- Holds the upright stem of a mower's front caster in the chassis tub. The stem swivels, and must drop 6 mm by its own weight when the nose is lifted, which trips a sensor.
- Datum: swivel axis and the tub's seat face; z up, x forward, in mm.
- Tub: recess x −30 to 27, y ±20, open downward. Above the seat a well tapers from 16.6 across to 16.1 at z 17. Two 3.5 mm screws from below at x ±18.
- Two flanged plain bushes, 8 x 10, barrels 6.5 long, flanges 15 x 1. Their outer faces lie at z −4 and z 18, and they need a 10 H7 seat.
- Load through the stem: 60 N backward at z −65, with 50 N upward 26 behind the axis.
- Wet grass and dirt; 40,000 a year.

The stem has to fall freely, so what matters is that the two bushes line up. I put both in one straight bore. Moulding alone won't hold H7, so the bore is moulded undersize, 9.6 mm at most between its lead-ins, and reamed through to 10 in one pass.

Acetal reams cleanly and takes up little water, so the fit stays. The part is injection moulded.

The sleeve is 20 mm long, from z −3 to 17, which sets the bush centres 13.5 mm apart. The lower bush then carries (60 x 78.8 + 50 x 26) / 13.5 = 446 N, or 8.6 MPa on its 8 x 6.5 mm. The sleeve's wall is about 3 mm, and it tapers with the tub's well, 0.15 mm clear of it, so the tub backs it up under side load.

A flange of 50 x 28 x 3 mm with round ends bears on the seat face and carries the two screws through 3.9 mm holes.

CAD program (CadQuery, mm):

```python
"""Caster holder. One reamed bore seats both bushes, so that the stem falls freely.

Here z is measured up from the lawn: the tub's seat face, the brief's z 0, lies at z 102.
"""

import cadquery as cq

DRAFT = 1
MEDIUM = (2.75, 7.4, 3.9)
HOLDER_Z = 99
HOLDER_TOP = 119
HOLDER_SCREW = 18
BUSH_SEAT = 10

oblong = cq.Sketch().rect(50, 28).vertices().fillet(13.5)
flange = cq.Workplane("XY", origin=(0, 0, HOLDER_Z + 3)).placeSketch(oblong).extrude(-3, taper=DRAFT)

post = (
    cq.Workplane("XY", origin=(0, 0, HOLDER_Z + 2))
    .circle(16.3 / 2)
    .extrude(HOLDER_TOP - HOLDER_Z - 2, taper=0.8)
)

holder = (
    flange.union(post)
    .faces(">Z")
    .workplane(origin=(0, 0, HOLDER_TOP))
    .hole(BUSH_SEAT)
)

# the mouths of the bore
holder = holder.edges("%CIRCLE").edges(cq.selectors.RadiusNthSelector(0)).chamfer(0.4)

holder = (
    holder.faces(">Z")
    .workplane(origin=(0, 0, HOLDER_TOP))
    .pushPoints([(-HOLDER_SCREW, 0), (HOLDER_SCREW, 0)])
    .hole(MEDIUM[2])
)

result = holder
```
